- Closes the left end of a sheet-metal hood on a rail carriage, and supports the hood there.
- Datum: the hood's end plane (outwards positive), its lower edge (up) and the side plate's face (forwards).
- Hood: 1.5 mm sheet, outer front face 77 forwards, top 99.7 up, outside shoulder radius 30.
- The hood's M4 end screw enters from the front at -11, 37.7 up.
- A post behind the cap has its end face at +11, with M4 threads 7.5 forwards, 16.7 and 72.7 up.
- The chassis wall lies against the hood's inside up to 15.7, and ends at the hood's end plane.
- An end cover's lid lies 0.3 below the hood's lower edge.
- Hands will lean on it with up to 150 N. Sun, damp, 5 to 45 °C.
- 120 a year, in the firm's blue.

At 120 a year a mould would not pay for itself, and the shape is hollow with rounded edges, so the cap is printed. ASA stands sun and damp. It prints on its flat end face, with supports.

- **Shell:** a 3 mm end wall, 4.2 mm at the front and top, and a 12 mm radius round the outer edge. It stands 20 mm out and keeps a 0.3 mm gap to the hood's edge.
- **Lip:** it reaches 6 mm into the hood, 0.1 mm inside the sheet, and carries the hood's end all round the shoulder. Below 16.7 mm it is cut away, which clears the chassis wall by 1 mm.
- **Tongue:** a 14 mm high block reaches back to the hood's end screw. Its 5 mm bore takes a melted-in M4 insert, because a printed thread would wear out.
- **Boss:** solid material between the end wall and the post takes the two M4 screws in compression. Counterbores 4.5 mm deep sink their 4 mm heads.

The model, in OpenSCAD:

```openscad
// Left cap, in its place on the carriage.
//
// The brief's datum lies at x = -150, y = -48, z = 322.3; outwards is -X, forwards is -Y and up is +Z.

$fn = 96;
EPS = 0.01;

SKIN = 1.5;
GAP = 0.3;
HALF_L = 150;
HALF_W = 125;
SEAM_Z = 322;
HOOD_TOP = 422;
HOOD_R = 28.5;
EDGE_SCREW_X = 139;
CAP_SCREW = [EDGE_SCREW_X, 360];  // x, z
CAP_D = 20;
CAP_EDGE = 12;
CAP_WALL = 3;
CAP_LIP = 6;
CAP_FIX_Z = [339, 395];
TRIM_X = HALF_L + GAP;
TUB_TOP = 338;
TUB_Y = HALF_W - SKIN;
PLATE_Y = 42;
PLATE_T = 6;
PLATE_OUT = PLATE_Y + PLATE_T;
BAR = 15;  // square stock of the post behind the cap
POST_X = 153.5;
POST_Y = PLATE_OUT + BAR / 2;
POST_L = 72;
POST_Z = (CAP_FIX_Z[0] + CAP_FIX_Z[1]) / 2;
CLEAR_M4 = 4.5;

module block(x0, x1, y0, y1, z0, z1) {
    translate([x0, y0, z0]) cube([x1 - x0, y1 - y0, z1 - z0]);
}

// The hood's outline in y and z, drawn in by inset along its front and top.
// over extends it past its open back and bottom.
module hood_section(inset, over = 0) {
    r = HOOD_R + SKIN - inset;
    front = -HALF_W + inset;
    back = -PLATE_OUT - GAP + over;
    bottom = SEAM_Z + GAP - over;
    top = HOOD_TOP - inset;
    hull() {
        translate([front + r, top - r]) circle(r);
        translate([front, bottom]) square([back - front, top - r - bottom]);
        translate([front + r, bottom]) square([back - front - r, top - bottom]);
    }
}

// The hood's outline from x0 to x1, its front and top edges rounded by edge at x1.
module hood_body(inset, x0, x1, edge = 0, over = 0) {
    rotate([90, 0, 90]) hull() {
        translate([0, 0, x0])
            linear_extrude(x1 - edge - x0) hood_section(inset, over);
        if (edge > 0)
            for (a = [360 / $fn : 360 / $fn : 90])
                translate([0, 0, x1 - edge + edge * sin(a) - EPS])
                    linear_extrude(EPS) hood_section(inset + edge * (1 - cos(a)), over);
    }
}

// Closes the hood's end. Its lip carries the hood, and its tongue takes the hood's end screw.
module right_cap() {
    end = HALF_L + CAP_D;
    seat = POST_X + BAR / 2;
    screw_x = CAP_SCREW[0];
    screw_z = CAP_SCREW[1];

    difference() {
        union() {
            difference() {
                union() {
                    hood_body(GAP, TRIM_X, end, CAP_EDGE);
                    // lip, clear of the tub
                    difference() {
                        hood_body(SKIN + 0.1, HALF_L - CAP_LIP, TRIM_X + 1);
                        block(0, TRIM_X + 2, -HALF_W, 0, 0, TUB_TOP + 1);
                    }
                }
                // room
                hood_body(SKIN + CAP_WALL, HALF_L - CAP_LIP - 1, end - CAP_WALL,
                          CAP_EDGE - CAP_WALL, over = 1);
            }
            // tongue
            block(screw_x - 7, HALF_L + 4, -TUB_Y, 12 - TUB_Y, screw_z - 7, screw_z + 7);
            // seat on the post
            block(seat, end - 1, -POST_Y - BAR / 2, -PLATE_OUT - GAP,
                  SEAM_Z + GAP, POST_Z + POST_L / 2);
        }
        // end screw
        translate([screw_x, -TUB_Y - EPS, screw_z])
            rotate([-90, 0, 0]) cylinder(d = 5, h = 12 + 2 * EPS);
        // counterbored screws into the post
        for (z = CAP_FIX_Z)
            translate([end + EPS, -POST_Y, z]) rotate([0, -90, 0]) {
                cylinder(d = CLEAR_M4, h = end - seat + 2 * EPS);
                cylinder(r = 4, h = (end - seat) / 2 + EPS);
            }
    }
}

mirror([1, 0, 0]) right_cap();
```
